Beside a machine's screen the operator needs a rest for keyboard and mouse, on a swinging arm.

The keyboard is 300 × 140 mm and stands on 3 mm feet near its corners. The mouse is 64 × 108 mm and needs about 140 mm of width to move in. Both lie loose and must not slide off when the arm swings.

The arm ends in a flat plate, 130 × 80 mm, with M4 threads at ±55 mm across and ±30 mm along from its centre, where the pivot is. The plate may sit off the tray's middle, but its screws must not disturb the keyboard. Someone may press anywhere with 100 N; a few millimetres of sag are acceptable. Indoor use, 60 a year.

Keyboard and mouse side by side need about 440 × 140 mm. The tray is 455 × 172 mm, laser cut from 2 mm DC01 and folded up 14 mm on all four sides.

The lips keep things from sliding off, and they also make the tray stiff. Its far end overhangs the plate by 181 mm. With the long lips, 100 N in the middle of that end bends it by 100 × 181³ / (3 × 210,000 × 2,750) = 0.3 mm; a flat sheet would sag 8 mm. At a corner the open section twists as well, and the sag is about 3.5 mm.

The corners stay open, so nothing needs welding. The plate sits 18 mm to the left of the middle and 31 mm toward the front, with its screws under the keyboard. Button heads, 2.2 mm high, fit below the 3 mm feet. An 18 mm hole lies over the pivot. The tray is powder coated.

The model, in CadQuery:

```python
"""Tray. The origin is the middle of its underside, and its front looks to -y. The plate's centre lies at x = -18.5, y = -31.2, worked out from the places of pole and arm in the machine."""

import math
import cadquery as cq

CLEAR = {3: 3.4, 4: 4.5, 5: 5.5, 6: 6.6, 8: 9, 10: 11, 12: 13.5}
POLE_AT = (529, -379)
COLLAR_REACH = 48
LINK_L = 160
TRAY_ARM = (-5, -62)
TRAY = (455, 172)
TRAY_AT = (782, -455)
TRAY_T = 2
TRAY_LIP = 14
TRAY_SCREWS = (110, 60)


def bent(span, length, depth, t):
    """Sheet with a flange up at either end of x, with an inside radius of one thickness."""
    low = (True, True, False)
    inside = (
        cq.Workplane("XY", origin=(0, 0, t))
        .box(span - 2 * t, length, depth - t, centered=low)
        .edges("|Y and <Z")
        .fillet(t)
    )
    return (
        cq.Workplane("XY")
        .box(span, length, depth, centered=low)
        .edges("|Y and <Z")
        .fillet(2 * t)
        .cut(inside)
    )


def pan(w, h, depth, t):
    """A sheet on z = 0 with four flanges folded up; the corners stay open."""
    gap = 2 * (2 * t + 0.3)
    ends = bent(w, h - gap, depth, t)
    sides = bent(h, w - gap, depth, t).rotate((0, 0, 0), (0, 0, 1), 90)
    return ends.union(sides)


def arm_end(angles):
    """The end of a swing arm, in x and y."""
    x, y = POLE_AT[0], POLE_AT[1] + COLLAR_REACH
    for a in angles:
        x += LINK_L * math.cos(math.radians(a))
        y += LINK_L * math.sin(math.radians(a))
    return x, y


end = arm_end(TRAY_ARM)
hub = (end[0] - TRAY_AT[0], end[1] - TRAY_AT[1], 0)

tray = (
    pan(*TRAY, TRAY_LIP, TRAY_T)
    .copyWorkplane(cq.Workplane("XY", origin=hub))
    .rarray(*TRAY_SCREWS, 2, 2)
    .circle(CLEAR[4] / 2)
    .cutBlind(TRAY_T)
    .pushPoints([(0, 0)])
    .circle(18 / 2)
    .cutBlind(TRAY_T)
)

result = tray
```
